A robot's outer shell, 3 mm ABS, is pushed on horizontally from the end of the machine, and this piece on its inside finds a fixed steel pin and locates the shell's top. The pin is 6 mm thick, hangs 10.5 mm down from a plate, and its axis is 9 mm from the shell's flat inner face; the shell's edge ends 21 mm beyond the pin. Until screws at the bottom are in, the piece must keep the shell from sliding off, yet let go at a light pull by hand. Each robot has four, so 400 are needed a year.

Locating and light holding can both come from one flat shape. I mill it from 10 mm ABS sheet, which fits the pin's free length with 0.5 mm to spare and bonds to the shell with solvent along a face of 60 x 10 mm. A 2 mm cutter makes the slit and leaves its end round, which does the arm's root good. A laser would melt and char ABS this thick, and the fumes contain hydrogen cyanide.

A flared mouth, 10 mm ahead of the pin's seat, leads the pin in. The seat is 6.4 mm wide, so the shell's top is true within 0.2 mm. The mouth still ends 11 mm inside the shell's edge.

One side of the slot is a springy arm, 4 mm thick, freed by a 2 mm slit that ends 26 mm behind the pin. Its barb narrows the way to 0.7 mm less than the pin. Bending the arm that far takes about 10 N and strains it by 0.5 percent, which ABS stands many times. The barb slopes on its back too, so a pull releases it.

CAD program (CadQuery, mm):

```python
"""Shell fork."""

import math
import cadquery as cq

WIDTH = 400
WALL = 3  # ABS sheet of the shell
RAIL_Y = 188
FORK_MOUTH = 10
FORK_L = 60
FORK_T = 10
FORK_ARM_L = 26
FORK_ARM_W = 4
FORK_BARB = 0.7
DOWEL_D = 6


def make_shell_fork():
    """Slides onto a pin and locates the top of a shell; its barb, with 9 N, only keeps it there until the screws are in."""
    slot, outer = DOWEL_D / 2 + 0.2, WIDTH / 2 - WALL - RAIL_Y
    barb = DOWEL_D - slot - FORK_BARB
    return (
        cq.Workplane("XY")
        .moveTo(-FORK_MOUTH, -slot - FORK_ARM_W)
        .lineTo(FORK_L - FORK_MOUTH, -slot - FORK_ARM_W)
        .lineTo(FORK_L - FORK_MOUTH, outer)
        .lineTo(-FORK_MOUTH, outer)
        .lineTo(-FORK_MOUTH, slot + 2)
        .lineTo(-6, slot)
        .lineTo(0, slot)
        .threePointArc((slot, 0), (math.sqrt(slot**2 - (2 - slot) ** 2), 2 - slot))
        .lineTo(FORK_ARM_L, 2 - slot)
        .lineTo(FORK_ARM_L, -slot)
        .lineTo(-1.1, -slot)
        .lineTo(-2.6, -barb)
        .lineTo(-FORK_MOUTH, -slot - 1.5)
        .close()
        .extrude(FORK_T)
    )


result = make_shell_fork()
```
